Battery packs leave a survey drone through a lid in the top of its nose. The opening needs a frame that stiffens the cut skin and gives the lid's seal a seat; this part frames the forward stretch. The datum lies on the lid's rim, 3 mm ahead of the middle of the lid's length; places are measured aft from it.
- Lid and body skin are both 1.5 mm thick and flush, with a 0.7 mm gap between them.
- The lid's front edge is at −212, rounded to a 118 mm radius.
- At +145 the part butts against the frame's aft stretch.
- The seal is a foam strip, 5 × 2, to be squeezed to 1.4 mm.
- A centre bar 14 mm wide, which holds the lid's front screws, is bonded beneath the front end.
- Two packs, together 176 mm wide, must pass upward.
- In flight, suction lifts the whole lid with about 35 N.
- IP54; 150 a year.

The seat has to follow a doubly curved skin at a constant depth, which flat stock can't do. The part is sintered in PA12 and bonded inside the body.

In section it is a joggled flange. The outer land, about 8 mm wide and 2.8 mm thick, is glued under the body skin. Just outside the gap it steps down to a ledge 1.6 mm thick, which runs 8 mm under the lid. Those widths hold along the flanks; on the centre line at the nose the land grows to about 12 mm and the ledge to about 14 mm. The ledge lies 1.4 mm below the lid's inner face, so the 2 mm foam is squeezed by 30%.

The flange stays this narrow so that the packs still pass. It has no screw bosses, since the centre bar takes the front screws and brings part of their pull into the front end. From its nose to the butt joint the piece is about 370 mm long.

CAD program (build123d, mm):

```python
"""Nose coaming. The long coaming is made in a fore (-1) and an aft (1) part."""

from bisect import bisect
from functools import cache
from math import cos, hypot, pi, sin, sqrt
from build123d import *

BOND = 0.16  # glue line
SEAM = BOND / 2  # each half shell stops this far from its parting
FUSELAGE_ROWS = [(0, 7, 233, 247, 2), (30, 32, 217, 270, 2.15), (80, 61, 198, 303, 2.3), (160, 89, 176, 343, 2.3), (260, 108, 158, 376, 2.3),
                 (380, 118, 148, 396, 2.3), (520, 117, 149, 402, 2.3), (680, 107, 161, 395, 2.3), (850, 91, 178, 379, 2.3), (1000, 75, 196, 363, 2.3),
                 (1160, 58, 214, 344, 2.3), (1320, 45, 228, 327, 2.3), (1480, 37, 238, 317, 2.2), (1620, 35, 245, 317, 2.1), (1730, 35, 250, 320, 2),
                 (1770, 35, 250, 320, 2)]
FUSELAGE_WALL = 1.5
TAIL_Y = 1770
HATCH_SIZES = {"front": (300, 302, 9, 1, (-212, 218), (118, 215), [(0, 209), (0, 391), (60, 471), (-60, 471)]),
               "rear": (980, 335, -5, 1, (-133, 143), (900, 115), [(0, 862), (0, 1112)]),
               "belly": (680, 200, 4.5, -1, (-125, 125), (300, 300), [(40, 575), (-40, 575), (40, 789), (-40, 789)])}
HATCH_GAP, COAMING_LAP, COAMING_LEDGE, COAMING_T, COAMING_SPLIT = 0.7, 9, 8, 1.6, 145
GASKET_T = 1.4
BOSS_SUNK = 1.9
SPINE_W = 14
SPINE_END = 161


def box(x0, x1, y0, y1, z0, z1):
    return Solid.make_box(x1 - x0, y1 - y0, z1 - z0, Plane((x0, y0, z0)))


def rod(d, z0, z1, at=Location()):
    return at * Solid.make_cylinder(d / 2, z1 - z0, Plane((0, 0, z0)))


def point(at, x=0, y=0, z=0):
    return (at * Pos(x, y, z)).position


def curve(points, closed=False):
    return Edge.make_spline([Vector(p) for p in points], periodic=closed, parameters=list(range(len(points) + closed)))


def ring(*edges):
    """Closes a chain of edges with straight lines."""
    links = [Edge.make_line(a @ 1, b @ 0) if (a @ 1 - b @ 0).length > 1e-6 else None for a, b in zip(edges, (*edges[1:], edges[0]))]
    return Wire([e for pair in zip(edges, links) for e in pair if e])


def sideways(outline, reach=200):
    """A side view, drawn at x = 0, as a solid through both sides."""
    return Solid.extrude(Pos(-reach, 0, 0) * Face(outline), (2 * reach, 0, 0))


class Batten:
    """Smooth curves through rows, over their first column. They never overshoot, unless faired like a bent batten."""

    def __init__(self, rows, fair=False):
        self.rows, self.ys = rows, [r[0] for r in rows]
        steps = [b - a for a, b in zip(self.ys, self.ys[1:])]
        rates = [[(v - u) / h for u, v in zip(a, b)] for a, b, h in zip(rows, rows[1:], steps)]
        self.slopes = [rates[0], *([2 * p * q / (p + q) if p * q > 0 else 0 for p, q in zip(a, b)] for a, b in zip(rates, rates[1:])), rates[-1]]
        for _ in range(20 * fair):
            self.slopes[0] = [(3 * r - s) / 2 for r, s in zip(rates[0], self.slopes[1])]
            for k, (g, h) in enumerate(zip(steps, steps[1:]), 1):
                self.slopes[k] = [(h * (3 * p - a) + g * (3 * q - b)) / (2 * (g + h))
                                  for p, q, a, b in zip(rates[k - 1], rates[k], self.slopes[k - 1], self.slopes[k + 1])]

    def row(self, y):
        k = min(max(bisect(self.ys, y) - 1, 0), len(self.ys) - 2)
        h = self.ys[k + 1] - self.ys[k]
        t = (y - self.ys[k]) / h
        return [(1 + 2 * t) * (1 - t) ** 2 * a + t * (1 - t) ** 2 * h * p + t * t * (3 - 2 * t) * b + t * t * (t - 1) * h * q
                for a, b, p, q in zip(self.rows[k], self.rows[k + 1], self.slopes[k], self.slopes[k + 1])][1:]


class Hull(Batten):
    """A streamlined body along y through its rows. inset is a depth under its outer face."""

    def __init__(self, rows, stations, fair=False):
        super().__init__(rows, fair)
        self.stations = stations

    def sizes(self, y, inset=0):
        """Half width, half height, height of the middle, fullness."""
        wide, keel, crown, full = self.row(y)
        side, under, over, _ = (inset * hypot(1, b - a) for a, b in zip(self.row(y - 0.5), self.row(y + 0.5)))
        return max(wide - side, 0.4), max((crown - over - keel - under) / 2, 0.4), (crown - over + keel + under) / 2, full

    def half_width(self, y, z, inset=0):
        wide, high, mid, full = self.sizes(y, inset)
        return wide * max(1 - abs((z - mid) / high) ** full, 0) ** (1 / full)

    def height(self, x, y, side=1, inset=0):
        wide, high, mid, full = self.sizes(y, inset)
        return mid + side * high * max(1 - abs(x / wide) ** full, 0) ** (1 / full)

    def on_flank(self, y, z):
        x = self.half_width
        normal = Vector(2, x(y - 1, z) - x(y + 1, z), x(y, z - 1) - x(y, z + 1))
        return Plane((x(y, z), y, z), Vector(0, 0, 1).cross(normal), normal).location

    def on_crown(self, x, y, side=1):
        z = lambda u, v: self.height(u, v, side)
        return Plane((x, y, z(x, y)), z_dir=Vector(z(x - 1, y) - z(x + 1, y), z(x, y - 1) - z(x, y + 1), 2) * side).location

    def points(self, y, inset, seam=0):
        """Round a section from the right flank over the crown."""
        wide, high, mid, full = self.sizes(y, inset)
        turns = [(-cos(k * pi / 12), sin(k * pi / 12)) for k in range(24)]
        return [Vector(seam + (wide - seam) * c * (r := (abs(c) ** full + abs(s) ** full) ** (-1 / full)), y, mid + high * s * r) for c, s in turns]

    def section(self, y, inset=0):
        return Wire([curve(self.points(y, inset), closed=True)])

    def flank(self, y, inset=0):
        """The left half of a section, from the seam at the crown to the seam at the keel."""
        points = self.points(y, inset, SEAM)
        pace = curve(points, closed=True).geom_adaptor().DN(6, 1).X()
        return Edge.make_spline(points[6:19], [Vector(pace, 0, 0), Vector(-pace, 0, 0)], parameters=list(range(13)), scale=False)

    def half_shell(self, wall):
        return Solid.make_loft([ring(self.flank(y), self.flank(y, wall).reversed()) for y in self.stations])

    @cache
    def solid(self, inset=0, y0=-1e4, y1=1e4):
        first, last = max(bisect(self.stations, y0) - 3, 0), bisect(self.stations, y1) + 3
        return Solid.make_loft([self.section(y, inset) for y in self.stations[first:last]])


def spaced(*marks):
    """Stations from marks that alternate place, step, place."""
    out = []
    for a, step, b in zip(marks[::2], marks[1::2], marks[2::2]):
        count = max(round((b - a) / step), 1)
        out += [a + (b - a) * k / count for k in range(count)]
    return [*out, marks[-1]]


FUSELAGE = Hull(FUSELAGE_ROWS, spaced(0, 5, 15, 7.5, 30, 12, 80, 20, 160, 33, 260, 55, 1620, 37, 1730, 20, TAIL_Y), fair=True)


def crossing(inside, a, b):
    """Where a test that holds at a stops holding, on the way to b."""
    for _ in range(30):
        a, b = ((a + b) / 2, b) if inside((a + b) / 2) else (a, (a + b) / 2)
    return a


class Hatch:
    """A lid cut from the fuselage's skin. Its own frame has the rim at z = 0 and z outward."""

    def __init__(self, y, z, slope, side, ends, radii, screws):
        self.at, self.ends, self.radii = Pos(0, y, z) * Rot(slope, 90 - 90 * side, 0), ends, radii
        self.screws = [FUSELAGE.on_crown(u, v, side) for u, v in screws]
        self.own_screws = [self.at.inverse() * at for at in self.screws]

    def hull(self, inset):
        return self.at.inverse() * FUSELAGE.solid(inset)

    def edge(self, k, x):
        """y of the front (0) or rear (1) edge."""
        return self.ends[k] - (2 * k - 1) * (self.radii[k] - sqrt(max(self.radii[k] ** 2 - x * x, 0)))

    def covers(self, x, y, z):
        p = point(self.at, x, y, z)
        return abs(p.X) < FUSELAGE.half_width(p.Y, p.Z, FUSELAGE_WALL)

    def opening(self, margin=HATCH_GAP):
        """Its side view, larger all round by margin."""
        sides = []
        for k, outward in enumerate((-1, 1)):
            corner = crossing(lambda x: self.covers(x, self.edge(k, x), 0), 0, 115)
            sides.append([Vector(0, (y := self.edge(k, x)) + outward * margin, crossing(lambda z: self.covers(x, y, z), 0, 150) - margin)
                          for x in (corner, 0.75 * corner, 0)])
        front, rear = Edge.make_three_point_arc(*sides[0][::-1]), Edge.make_three_point_arc(*sides[1])
        a, b = rear @ 1 + 6 * (rear % 1), front @ 0 - 6 * (front % 0)  # the cut runs on through the crown
        return ring(front, rear, Edge.make_line(a, a + (0, 0, 150)), Edge.make_line(b + (0, 0, 150), b))


HATCHES = {name: Hatch(*sizes) for name, sizes in HATCH_SIZES.items()}


@cache
def make_coaming(name):
    # The joggled flange round an opening, with the bosses for its lid's screws
    hatch, seat = HATCHES[name], FUSELAGE_WALL + GASKET_T
    screws = hatch.own_screws[2:] if name == "front" else hatch.own_screws
    with BuildPart() as window:
        add(sideways(hatch.opening(-COAMING_LEDGE), 210))
        for at in screws:
            with Locations((at.position.X, at.position.Y + (14 if at.position.Y > 0 else -14), 0)):
                Box(SPINE_W, 42, 600, mode=Mode.SUBTRACT)
        if name == "front":
            add(box(-SPINE_W / 2, SPINE_W / 2, SPINE_END - 15, 300, 0, 300), mode=Mode.SUBTRACT)
    with BuildPart() as joggle:
        add(sideways(hatch.opening(HATCH_GAP + 0.5), 210))
        add(hatch.hull(seat), mode=Mode.SUBTRACT)
    with BuildPart() as coaming:
        add(sideways(hatch.opening(COAMING_LAP)))
        add(window.part, mode=Mode.SUBTRACT)
        add(hatch.hull(FUSELAGE_WALL + BOND), mode=Mode.INTERSECT)
        add(hatch.hull(seat + COAMING_T), mode=Mode.SUBTRACT)
        add(joggle.part, mode=Mode.SUBTRACT)
        add([rod(10, -11, -BOSS_SUNK, at) for at in screws])
        add([rod(5, -12, 0, at) for at in screws], mode=Mode.SUBTRACT)
    return coaming.part


end = -1

with BuildPart() as part:
    add(make_coaming("front"))
    split(bisect_by=Plane((0, COAMING_SPLIT + end * SEAM, 0), z_dir=(0, end, 0)))

result = part.part
```
